- The hinge pin of a pedal's sprung jaw, held in two lugs of an aluminium body.
- Datum: the jaw's centre plane.
- Inboard lug, next to the crank: from 16.6 mm to a sloping outer face, which lies at 23.85 mm on the pin's axis and between 23.67 and 24.04 mm at 2.9 mm from it. The pin goes in from this side and may not stand out of it.
- Outboard lug: a blind 4.0 mm bore from 16.6 to 21.3 mm.
- Jaw ears: 2.2 mm thick, centred 15.1 mm either side, with 4.2 mm holes. They swing 13° on the pin.
- Two spring coils of 5.5 mm bore surround it between the ears.
- Load: 400 N upward, shared by the ears.
- It is fitted last, through ears and coils, and must come out for service without working loose on the trail.
- Mud and water. Two per pedal, 120,000 a year.

The pull bends it little, because the ears stand close to the lugs: 200 N × 1.5 mm / 5.8 mm³ = 52 MPa in a 3.9 mm shank. The spring coils press nearer its middle and bend it more, and they and the ears rub on it, so it is hardened.

Only the inboard lug is open, so the pin is held there, by an M5 thread. The thread is larger than the shank, which lets the shank pass the lug freely. A 6.2 mm countersunk head gives it something to tighten against. The head's face lies at 23.5 mm, at least 0.17 mm below the sloping lug's face; at 23.9 mm it would stand out by up to 0.23 mm, which the brief forbids. The body's designer is asked to put the head's seat, with the relief bored below it, 0.4 mm deeper to suit: the seat's 90° cone is then 6.2 mm wide at 23.2 mm, and the 5.1 mm relief ends at 21.9 mm. Threadlocker holds it, and a 2.5 mm hexagon key undoes it.

At 44.6 mm long, the tip enters the blind bore by 4.5 mm. The head seats 0.2 mm before the tip could reach the bottom. A 0.5 mm chamfer finds the ears and coils on the way in.

It is cold-headed from 23MnB4, thread-rolled, hardened and zinc-plated.

The part in CadQuery (millimetres):

```python
"""Pivot pin. x runs outboard from the head's face, which lies 23.5 mm inboard of the jaw's centre plane."""

import math

import cadquery as cq

KEY_PLAY = 0.05  # in every hexagon socket
TIP_D = 5
HEAD_RIM = 0.3
PIN_D = 3.9
PIN_L = 44.6
PIN_THREAD_L = 6.2
PIN_HEAD_D = 6.2
PIN_HEAD_R = 0.2
PIN_KEY = 2.5 + KEY_PLAY
PIN_KEY_DEPTH = 2

# An outline revolved about the x axis
pin = (
    cq.Workplane("XY")
    .lineTo(0, PIN_HEAD_D / 2 - PIN_HEAD_R)
    .tangentArcPoint((PIN_HEAD_R, PIN_HEAD_D / 2), relative=False)
    .lineTo(HEAD_RIM, PIN_HEAD_D / 2)
    .lineTo(HEAD_RIM + (PIN_HEAD_D - TIP_D) / 2, TIP_D / 2)
    .lineTo(PIN_THREAD_L, TIP_D / 2)
    .lineTo(PIN_THREAD_L + 0.5, PIN_D / 2)
    .lineTo(PIN_L - 0.5, PIN_D / 2)
    .lineTo(PIN_L, PIN_D / 2 - 0.5)
    .lineTo(PIN_L, 0)
    .close()
    .revolve(360, (0, 0, 0), (1, 0, 0))
)

socket = (
    cq.Workplane("YZ")
    .polygon(6, PIN_KEY / math.cos(math.pi / 6))
    .extrude(PIN_KEY_DEPTH)
)

result = pin.cut(socket)
```
